Design the top closure of an urn's sight tube. Users take it off to brush the tube. Heights are from the tube's top end.

- The tube is 12 outside and 9 inside. On it lies a silicone washer, 12.5 by 6.5, 2 thick, to be squeezed by a fifth.
- The holder round the tube has an M14 x 1 thread from -0.5 to 6, and its top is at 7.5.
- The tube must stay open to the air, or it won't show the level.
- The full mark is at -17.5. The tube stands 123 mm in front of the urn's axis. With the urn on a 10° slope, and water that has swollen by 6 mm on heating, nothing may run out.
- Wet fingers must be able to turn it.
- It is in plain sight on a polished urn, and warm.
- Production: 20,000 a year.

On a 10° slope the water at the tube rises 123 × tan 10° = 22 mm, plus 6 mm of swelling, so the air hole must be at least 28 mm above the full mark. A plug level with the holder's top would end 25 mm above the mark and spill. I make the cap a hollow dome 15 mm high with a 1.5 mm hole in its top, which lies 39.7 mm above the mark.

The spigot is 6.2 mm long, and its end presses the washer on the tube. With the washer squeezed to 1.6 mm, the cap's underside stays 0.3 mm above the holder, so the washer takes the force and not the holder's top.

Thirty ribs round the lower 5 mm, 20 mm across in all, give wet fingers a grip. They run along the mould's pull.

ABS takes chrome plating well, which suits the polished urn. The thread is cut on a lathe before plating.

A dome as wide as the ribbed band would be too thick in its side for a good chrome face: 4.2 to 4.7 mm, against 2.4 mm in its top. Such a wall sinks as it cools, and chrome shows every dip. So the dome above the ribs is only 14.4 mm across, and 13.8 mm at its top with a 1 mm rounding. The underside has a ring groove 3 mm deep, from 14.2 to 16 mm across, that cores the ribbed band. That leaves 2.4 to 2.6 mm round the bore, and the ribs keep their full width.

CAD program (FreeCAD, mm):

```python
"""Gauge cap. Its spigot seals on the sight tube, and the gauge breathes through its top.
z = 0 is the cap's underside, 7.8 mm above the tube's top end."""

import FreeCAD as App
import Part
from FreeCAD import Vector

CAP_THREAD = (14, 1)
CAP_SPIGOT = 6.2
CAP_VENT = 1.5

r = CAP_THREAD[0] / 2
points = [
    (4.8, -CAP_SPIGOT), (r - 0.6, -CAP_SPIGOT), (r - 0.05, 0.6 - CAP_SPIGOT), (r + 0.01, 0),
    (7.1, 0), (7.15, 3), (7.95, 3), (8, 0),  # ring groove: cores the ribbed band, so that the chrome shows no sinks
    (9.4, 0), (9.3, 5), (7.2, 5), (6.9, 15), (5.5, 15), (5, 14.4), (0, 14.4), (0, 12), (4.45, 12),
]
profile = Part.makePolygon([Vector(x, 0, z) for x, z in points + points[:1]])
cap = Part.Face(profile).revolve(Vector(0, 0, 0), Vector(0, 0, 1), 360)

# outer top rim and inner corner under the top
corners = [Vector(6.9, 0, 15), Vector(4.45, 0, 12)]
rims = [
    e for e in cap.Edges
    if e.isClosed() and any(e.Vertexes[0].Point.isEqual(c, 0.001) for c in corners)
]
cap = cap.makeFillet(1, rims)
cap = cap.cut(Part.makeCylinder(CAP_VENT / 2, 15))

# knurl
rib = Part.makeCone(0.8, 0.7, 5, Vector(-9.2, 0, 0))
knurl = [rib.rotated(Vector(0, 0, 0), Vector(0, 0, 1), i * 360 / 30) for i in range(30)]

result = cap.multiFuse(knurl).removeSplitter()
result = result.rotated(Vector(0, 0, 0), Vector(0, 0, 1), 6)
Part.show(result)
```
